- Carries a small spinning cup below a spindle's chuck, at up to 8,000 rpm.
- Heights count from the cup's underside.
- Cup: its hub grips the stem from 0 to 4 mm, and is bored to suit it.
- Chuck: clamps 0.3 to 3.2 mm. Its jaws begin at 32.5 mm, and the stop inside is at 44 mm.
- A fixed needle dips into the cup beside the stem; its nearest edge is 2.6 mm from the axis, 5 mm up.
- Crash loads on the cup: 50 N sideways at 5.5 mm, 100 N upward. It must not stay bent.
- Adhesive and cleaning solvent reach it.
- 150 a year, plus spares.

The side load decides this part. It acts 27 mm below the jaws, so the bending moment is 1,350 N mm. At 3 mm diameter the stress is 1,350 / 2.65 = 509 MPa. A 2 mm stem would see about 1,700 MPa and bend, and the chuck takes no more than 3.2 mm.

Common soft stainless yields well below 509 MPa. The stem is therefore 420 stainless, turned and hardened, which also stands the adhesive and solvent.

It is a rod, 44 mm long, with a straight knurl over the 4 mm that the cup grips. Its top end bottoms on the chuck's stop, so each cup comes back to the same height, and an upward blow goes into the stop instead of relying on the jaws' grip. The other end is flush with the cup's underside. At 1.5 mm radius it clears the needle by 1.1 mm. Both ends have 0.3 mm chamfers, which lead them into cup and chuck.

CAD program (CadQuery, mm):

```python
"""Stem. The straight knurl on its lowest 4 mm, which the cup grips, is drawn plain."""

import cadquery as cq

EDGE = 0.3  # broken edge
STEM_D, STEM_L = 3, 44

result = (
    cq.Workplane("XY")
    .circle(STEM_D / 2)
    .extrude(STEM_L)
    .faces("<Z or >Z")
    .edges()
    .chamfer(EDGE)
)
```
